Design the lower leg for the third pair of legs on a toy spider. It hangs from the knee, and its style calls for a tip that rises to a point above the knee and a thin foot below.

The knee's axis is the datum. The shin sits in a fork 5.2 mm wide, whose closed end leaves 4.4 mm of radius, on a 4 mm pin. A coil spring, 6.1 mm outside, pushes it toward one cheek from 0.65 mm off the middle. That cheek has an upright groove, 0.3 mm deep and 0.9 wide at the bottom, which should hold the standing angle. From there the shin folds inward by hand about 27° and must then stop on the thigh. The thigh's knee is 11.6 mm across, with a hood whose outer end stands 6 mm outward of the axis and reaches 6.4 mm above it. The hood must stop the shin outward about 1° past standing.

The foot stands on the floor 70 mm below the axis and 13 to 16 mm outward. If a child holds it in mid-swing, it feels 6 N sideways. Indoor use; 200,000 a year.

A hub 8.2 mm across and 4.6 mm wide fits the fork and leaves 0.3 mm each side. A rib 0.3 mm high on one face drops into the groove when the shin stands straight; the spring sits in a pocket in the other face. Below the hub a web with a heel meets the thigh and ends the inward fold.

The blade lies outside the knee, 0.1 mm clear of the hood, which stops it outward after about 1°. It rises 11.5 mm above the axis to a narrow tip with a small rib. It ends below in a cuff 27 mm down, which the foot comes out of.

The foot tapers from about 5.8 mm wide at the cuff to 2.8 at the floor. With 6 N at the tip it bends at about 19 MPa by the cuff and 16 at 56 mm down, so the taper uses the material evenly.

It is moulded in PVC on its side. The blade and foot have draft both ways from the middle; the hub, the web's edges and the pin's bore have none, but at 3 mm deep or less they are short enough to release. The gate is on the hub, where the fork hides its mark.

CAD program (FreeCAD, mm):

```python
"""Pointed shin."""

import math

import FreeCAD as App
import Part
from FreeCAD import Vector

DRAFT = 0.6  # on ribs, bosses and bores
PLAY = 0.2  # on the diameter of a running fit
KNEE_Z = 70
KNEE_W = 13.6
KNEE_SLOT = 5.2
KNEE_PIN_D = 4
KNEE_HUB_D = 8.2
KNEE_HEEL = (0, -7.8)
KNEE_RIB_HIGH, KNEE_RIB_CREST = 0.3, 0.9  # a rib on the shin clicks into the thigh at the standing angle
KNEE_SPRING_D = 6.1
KNEE_FITTED = 5.2
SHIN = [(2, 6.5, 10.3, 5.4), (12, 7, 11.3, 5), (22, 6.8, 12, 4.4), (27, 6.4, 12.1, 3.9)]  # ends in a cuff, which the thin foot comes out of
FOOT = [(24, 7.4, 11.4, 3), (32, 7, 11, 2.8), (44, 6.8, 10.6, 2.4), (56, 7.6, 10.8, 2), (64, 10, 13, 1.8), (KNEE_Z, 13.4, 16, 1.4)]
POINTED_TOP = [(-11.5, 6, 8.2, 1.8), (-9.5, 6.1, 9, 3.6), (-4, 6.1, 9.8, 5.2)]
POINT_RIB = [(-11, 5.7, 7.2, 0.6), (-9.5, 5.3, 7.4, 0.8), (-7.4, 5.2, 7.6, 0.9)]
SHIN_KEEL, KEEL_BEVEL = [(2.5, -17), (7.5, -26), (9.5, -26), (8.6, 2.8)], 1.2
SIDES = {-1: "right", 1: "left"}


def spline(points, start, end):
    """A smooth cubic through points at parameters 0, 1, 2..., with the given derivatives at its ends."""
    last = len(points) - 1
    slopes = [start, *((points[i + 1] - points[i - 1]) * 0.5 for i in range(1, last)), end]
    for _ in range(40):
        for i in range(1, last):
            slopes[i] = ((points[i + 1] - points[i - 1]) * 3 - slopes[i - 1] - slopes[i + 1]) * 0.25
    poles = [points[0], points[0] + start * (1 / 3)]
    for i in range(1, last):
        poles.append(points[i] * 2 - points[i + 1] + (slopes[i] * 2 + slopes[i + 1]) * (1 / 3))
    poles += [points[-1] - end * (1 / 3), points[-1]]
    curve = Part.BSplineCurve()
    curve.buildFromPolesMultsKnots(poles, [4] + [1] * (last - 1) + [4], [float(i) for i in range(last + 1)], False, 3)
    return curve.toShape()


def section(depth, inner, outer, high, n, slope):
    """The outline across Z at depth below the knee: inner to outer along X, high to both sides in Y. n: 2 an ellipse, 3 full, 6 nearly square. Both halves lean in from the middle by slope, the draft."""
    x, half, edges = (inner + outer) / 2, (outer - inner) / 2, []
    lean = min(slope * high, 0.6 * half)
    for side in (1, -1):
        fine = []
        for k in range(401):
            t = k * math.pi / 400
            r = abs(math.sin(t)) ** (2 / n) if 0 < k < 400 else 0
            across = math.copysign(abs(math.cos(t)) ** (2 / n), math.cos(t))
            fine.append(Vector(x - (half - lean * r) * across, side * high * r, -depth))
        run = [0]
        for a, b in zip(fine, fine[1:]):
            run.append(run[-1] + (b - a).Length)
        points, i = [fine[0]], 0
        for k in range(1, 12):
            s = run[-1] * k / 12
            while run[i + 1] <= s:
                i += 1
            points.append(fine[i] + (fine[i + 1] - fine[i]) * ((s - run[i]) / (run[i + 1] - run[i])))
        points.append(fine[-1])
        speed = run[-1] / 12 / math.hypot(lean, high)
        start, end = (Vector(lean, way * side * high, 0) * speed for way in (1, -1))
        edges.append(spline(points, start, end))
    return Part.Wire(edges)


def even(rows, count=20):
    """Rows at even steps, on curves that pass through the given ones and never overshoot them: a loft through uneven sections bulges."""
    steps = [math.hypot(b[0] - a[0], max(abs(v - u) for u, v in zip(a[1:], b[1:]))) for a, b in zip(rows, rows[1:])]
    rates = [[(v - u) / h for u, v in zip(a, b)] for a, b, h in zip(rows, rows[1:], steps)]
    slopes = [rates[0], *([2 * p * q / (p + q) if p * q > 0 else 0 for p, q in zip(a, b)] for a, b in zip(rates, rates[1:])), rates[-1]]
    out = []
    for i in range(count):
        s, k = i * sum(steps) / (count - 1), 0
        while k < len(steps) - 1 and s > steps[k]:
            s, k = s - steps[k], k + 1
        t, h = s / steps[k], steps[k]
        out.append([(1 + 2 * t) * (1 - t) ** 2 * a + t * (1 - t) ** 2 * h * p + t * t * (3 - 2 * t) * b + t * t * (t - 1) * h * q for a, b, p, q in zip(rows[k], rows[k + 1], slopes[k], slopes[k + 1])])
    return out


def blade(rows, fullness=2.2, draft=1.5):
    """A smooth solid down along Z through rows (depth, inner, outer, half width), drafted to both sides of its middle."""
    rows = even(rows)
    wires = []
    for k, row in enumerate(rows):
        a, b = rows[max(k - 1, 0)], rows[min(k + 1, len(rows) - 1)]
        steep = min(math.hypot(1, max(abs(b[1] - a[1]), abs(b[2] - a[2])) / (b[0] - a[0])), 4)
        wires.append(section(*row, fullness, math.tan(math.radians(draft)) * steep))
    return Part.makeLoft(wires, True, False, False, 8)


def lean(length, draft=DRAFT):
    return abs(length) * math.tan(math.radians(draft))


def prism(points, way):
    return Part.Face(Part.makePolygon([*points, points[0]])).extrude(way)


def ridge(length, y, high, crest):
    """A tooth along Z that stands out from y toward -Y, with flanks of 45 degrees."""
    foot, z = crest / 2 + high, -length / 2
    return prism([Vector(-foot, y, z), Vector(foot, y, z), Vector(crest / 2, y - high, z), Vector(-crest / 2, y - high, z)], Vector(0, 0, length))


KNEE_CAP_Y = KNEE_W / 2 - 0.95
HUB_Y = KNEE_SLOT / 2 - KNEE_RIB_HIGH


def lower_leg(lofts, web, facets):
    """A lower leg about its knee: the hub with its rib and the spring's seat, a web with a heel that stops on the thigh, and the lofted blade."""
    along = Vector(0, 1, 0)
    hub = Part.makeCylinder(KNEE_HUB_D / 2, 2 * HUB_Y, Vector(0, -HUB_Y, 0), along)
    outline = [Vector(x, -HUB_Y, z) for x, z in ((0, web[-1][1]), KNEE_HEEL, *web)]
    leg = hub.fuse(prism(outline, Vector(0, 2 * HUB_Y, 0))).removeSplitter()
    for facet in facets:
        leg = leg.cut(facet)
    leg = leg.fuse(lofts).removeSplitter()
    leg = leg.fuse(ridge(KNEE_HUB_D - 0.3, -HUB_Y, KNEE_RIB_HIGH, KNEE_RIB_CREST)).removeSplitter()
    pin = Part.makeCylinder((KNEE_PIN_D + PLAY) / 2, 2 * KNEE_SLOT, Vector(0, -KNEE_SLOT, 0), along)
    seat_y, seat_r = KNEE_CAP_Y - KNEE_FITTED, (KNEE_SPRING_D + 0.15) / 2
    seat = Part.makeCone(seat_r, seat_r + lean(HUB_Y - seat_y), HUB_Y - seat_y, Vector(0, seat_y, 0), along)
    return leg.cut(pin).cut(seat).removeSplitter()


def keel_facet(s):
    """Thins the keel on side s, from a crease toward its inner corner."""
    top, corner, bottom = (Vector(x, s * y, z) for (x, z), y in zip((KNEE_HEEL, *SHIN_KEEL[:2]), (HUB_Y, HUB_Y - KEEL_BEVEL, HUB_Y)))
    return prism([top, corner + (corner - (top + bottom) * 0.5) * 0.5, bottom], Vector(0, s * HUB_Y, 0))


def shin_with(*lofts):
    return lower_leg([*lofts, blade(FOOT)], SHIN_KEEL, [keel_facet(s) for s in SIDES])


result = shin_with(blade(POINTED_TOP + SHIN), blade(POINT_RIB))
Part.show(result)
```
